Two video antennas must point backwards from a quadcopter's tail, at least 30 degrees apart, and push in and out by hand; their stems are 3.4 mm thick and 21.7 mm long, each with a lead at its inner end. The same piece anchors the battery lead against a 30 N pull, upwards and aft, when the pack is unplugged. From the craft's centre and the floor: a post 3.5 mm across stands at y 47.7 mm, between the guard at z 20 and the top plate at z 35 to 37, whose tail has corners at (±9.8, 49.9) and a tip at y 54. The lead's sleeve comes down behind y 55, with a toe that reaches forward to y 53.2, its top at z 23.4, and a cable tie can go round it. No screws are free; 300 a year.

Angled bores, springs and a hook in one small body call for printing, and PA12 powder gives springs that last.

The mount stands on the guard by a small foot and grips the post with a slit collar, bored 3.3 mm. Its upper part wraps the top plate's tail with 0.1 mm of clearance, so it can't turn or lift.

The antennas lie at z 31, splayed 18 degrees each way. Each stem enters a 3.65 mm bore up to a front wall, slotted for the lead. A leaf below, 4 mm wide and 1.6 mm thick, carries a cradle set 0.15 mm high. Over 5 mm of free length that presses with about 8 N, enough to hold and still pull out by hand.

Between the collar and the sleeve sits a saddle 4.4 mm wide. The toe hooks 1.7 mm under it, so 30 N presses on 7.5 mm² at 4 MPa. The toe is flexible, so a pull test must confirm its hold. The tie goes round the collar and keeps the toe there.

CAD program (build123d, mm):

```python
"""Tail mount. It stands between guard and top plate on a slit collar; each antenna is pressed up into its bore by a leaf."""

import math
from build123d import *

MOTOR_XY = 38  # each rotor axis from the middle, both ways
SKID_H = 3.6  # from the floor to the main plate
MAIN_T = 2.4
GUARD_T = 2
TOP_T = 2
SHORT_POST = 12
LONG_POST = 15
MAIN_TOP = SKID_H + MAIN_T
GUARD_Z = MAIN_TOP + SHORT_POST
GUARD_TOP = GUARD_Z + GUARD_T
TOP_Z = GUARD_TOP + LONG_POST
DECK_Z = TOP_Z + TOP_T
END_Y = 47.7  # long standoffs at nose and tail
CORNER = 1.1  # least inside radius of a plate, for a 2 mm router
SNUG = 0.1  # each side, where a print is keyed to a plate
GRIP = 0.2  # by which a print's spring is drawn closer than what it holds
SLIT = 0.6  # frees such a spring
QUARTERS = [(1, -1), (-1, -1), (-1, 1), (1, 1)]  # front left, front right, rear right, rear left
MOTORS = [(a * MOTOR_XY, b * MOTOR_XY) for a, b in QUARTERS]
TOP_CLEAR = 31  # its flanks, about the rotor axes
WING_X = 22.6
STRAP_X = 21  # floor of the strap's recess
TAIL = [(0, 54), (9.8, 49.9)]  # tip and corner
NOSE = [(13.9, -57.4), (12.1, -66.5), (14.3, -78), (0, -82.6)]  # shoulder, neck, corner and tip
POST_D = 3.5  # over the knurl
CLAMP_D, CLAMP_GAP = 5.7, 1.2  # a print's slit collar on a standoff
SLEEVE_ROOT = 1.8
TAIL_WALL = 1.8
TAIL_FRONT, TAIL_BOTTOM, TAIL_RAKE = 40.2, 27.4, 14
AERIAL_Z, AERIAL_SPLAY, AERIAL_CROSS = 31, 18, 31.6  # height, angle, and the y where the axes cross
AERIAL_START = 11.6  # from that crossing to the stem's end, which stops on the mount's front wall
STEM_D, STEM_L = 3.4, 21.7
STEM_BORE, LEAD_SLOT = 3.65, 2.4  # the slot in the front wall passes the lead and its plug
LEAF = (1.5, 8, 4, 1.6)  # the leaf under each stem: tip and root from the stem's end, width, thickness
LEAF_OUT, CRADLE_L, CRADLE_H, CRADLE_GRIP = 0.5, 3, 0.9, 0.15  # it lies so far outboard, and carries a cradle at its tip
SADDLE_W, SADDLE_Z, SADDLE_BACK = 4.4, 23.4, (54.9, 56.1)  # for the battery lead: width, underside, and its face there and at the top
FOOT = (2.4, 1.6, 50.6)  # stands on the guard: width, depth, y
STRAP_W = 15
BOTTOM = (Align.CENTER, Align.CENTER, Align.MIN)


def polar(radius, angle, about=(0, 0)):
    return about[0] + radius * math.cos(math.radians(angle)), about[1] + radius * math.sin(math.radians(angle))


def corners(sketch, near, within=1.5):
    """The sketch's corners that lie by one of these points, or by its mirror images."""
    return [v for v in sketch.vertices() if any(math.dist((abs(v.X), abs(v.Y)), (abs(x), abs(y))) < within for x, y in near)]


def top_outline():
    shoulder, neck, corner, tip = NOSE
    with BuildSketch() as plate:
        with BuildLine():
            Polyline(TAIL[1], (WING_X, MOTOR_XY), (WING_X, -MOTOR_XY), shoulder)
            ThreePointArc(shoulder, neck, corner)
            mirror(about=Plane.YZ)
            ThreePointArc(corner, tip, (-corner[0], corner[1]))
            ThreePointArc(TAIL[1], TAIL[0], (-TAIL[1][0], TAIL[1][1]))
        make_face()
        with Locations(*MOTORS):
            Circle(TOP_CLEAR, mode=Mode.SUBTRACT)
        with Locations((STRAP_X + 5, 0), (-STRAP_X - 5, 0)):
            RectangleRounded(10, STRAP_W + 2 * CORNER, CORNER, mode=Mode.SUBTRACT)
        fillet(corners(plate, [TAIL[1], corner, shoulder, (WING_X, 11)], 1), 2)
        fillet(corners(plate, [(WING_X, STRAP_W / 2 + CORNER)], 0.1), 0.4)
    return plate.sketch


def clamp_bore(height, gap_toward):
    """What is cut from a collar so that it grips a standoff: a tight bore with a lead-in at both ends, and the slit."""
    radius, lead = (POST_D - GRIP) / 2, 0.3
    with BuildPart() as bore:
        with BuildSketch(Plane.XZ):
            Polygon((0, 0), (radius + lead, 0), (radius, 2 * lead), (radius, height - 2 * lead), (radius + lead, height), (0, height), align=None)
        revolve(axis=Axis.Z)
        Box(POST_D, CLAMP_GAP, height, align=(Align.MIN, Align.CENTER, Align.MIN), rotation=(0, 0, gap_toward))
    return bore.part


def cradle(base):
    """On a leaf that lies so far below a stem's axis (+y is down): hollowed to the stem, with a ramp at both ends, and set a little too high."""
    radius, ramp = STEM_D / 2, 0.4
    with BuildPart() as block:
        with Locations((0, base)):
            Box(LEAF[2] - 2 * LEAF_OUT, CRADLE_H, CRADLE_L, align=(Align.CENTER, Align.MAX, Align.MIN))
        with BuildSketch(Plane.XZ.offset(CRADLE_GRIP)):
            Polygon((0, 0), (radius + ramp, 0), (radius, 2 * ramp), (radius, CRADLE_L - 3 * ramp), (radius + ramp, CRADLE_L), (0, CRADLE_L), align=None)
        revolve(axis=Axis((0, -CRADLE_GRIP, 0), (0, 0, 1)), mode=Mode.SUBTRACT)
    return block.part


AERIAL_AT = [Pos(0, AERIAL_CROSS, AERIAL_Z) * Rot(0, 0, -side * AERIAL_SPLAY) * Rot(-90, 0, 0) * Pos(0, 0, AERIAL_START) for side in (1, -1)]

tip, root, width, thick = LEAF
floor, clamp_h = AERIAL_Z - TAIL_BOTTOM, TAIL_BOTTOM - SLIT - SADDLE_Z
with BuildSketch() as tail:
    add(top_outline())
    split(bisect_by=Plane.XZ.offset(-TAIL_FRONT + 3), keep=Keep.BOTTOM)
with BuildPart() as mount:
    with BuildSketch(Plane.XY.offset(TAIL_BOTTOM)):
        offset(tail.sketch, TAIL_WALL)
        split(bisect_by=Plane.XZ.offset(-TAIL_FRONT), keep=Keep.BOTTOM)
    extrude(amount=DECK_Z - TAIL_BOTTOM)
    split(bisect_by=Plane((0, TAIL_FRONT, TOP_Z), z_dir=(0, *polar(1, TAIL_RAKE))))
    chamfer(mount.edges().group_by(Axis.Z)[0], 0.6)
    fillet(mount.edges().group_by(Axis.Z)[-1], 0.5)
    with BuildSketch(Plane.XY.offset(TOP_Z)):
        offset(tail.sketch, SNUG)
    extrude(amount=TOP_T, mode=Mode.SUBTRACT)
    for side, at in zip((1, -1), AERIAL_AT):  # along the stem; +y is down
        with Locations(at * Pos(0, (STEM_BORE - STEM_D) / 2)):
            Cylinder(STEM_BORE / 2, STEM_L, align=BOTTOM, mode=Mode.SUBTRACT)
        with Locations(at * Pos(0, 0, root + 2)):
            Cone(STEM_D / 2, STEM_D / 2 + 1.2, 4, align=BOTTOM, mode=Mode.SUBTRACT)  # lead-in
        with Locations(at * Pos(0, -LEAD_SLOT / 2)):
            Box(LEAD_SLOT, 2 * floor, 3, align=(Align.CENTER, Align.MIN, Align.MAX), mode=Mode.SUBTRACT)
        with Locations(at * Pos(side * LEAF_OUT, floor, root)):
            Box(width + 2 * SLIT, thick + CRADLE_H + SLIT, root - tip + SLIT, align=(Align.CENTER, Align.MAX, Align.MAX), mode=Mode.SUBTRACT)
            Box(width, thick, root - tip, align=(Align.CENTER, Align.MAX, Align.MAX))
        with Locations(at * Pos(0, 0, tip)):
            add(cradle(floor - thick))
    with BuildSketch(Plane.YZ):  # the saddle, which the battery lead is tied to
        Polygon((END_Y + SLEEVE_ROOT, SADDLE_Z), (SADDLE_BACK[0], SADDLE_Z), (SADDLE_BACK[1], TAIL_BOTTOM), (SADDLE_BACK[0], TAIL_BOTTOM + 1), (END_Y + SLEEVE_ROOT, TAIL_BOTTOM + 1), align=None)
    extrude(amount=SADDLE_W / 2, both=True)
    with Locations((0, FOOT[2], GUARD_TOP)):
        Box(*FOOT[:2], SADDLE_Z - GUARD_TOP, align=BOTTOM)
    with Locations((0, END_Y, SADDLE_Z)):
        Cylinder(CLAMP_D / 2, clamp_h, align=BOTTOM)
        add(clamp_bore(clamp_h, 270), mode=Mode.SUBTRACT)
    with Locations((0, END_Y, SADDLE_Z + clamp_h)):
        Cylinder(POST_D / 2 + GRIP, LONG_POST, align=BOTTOM, mode=Mode.SUBTRACT)

result = mount.part
```
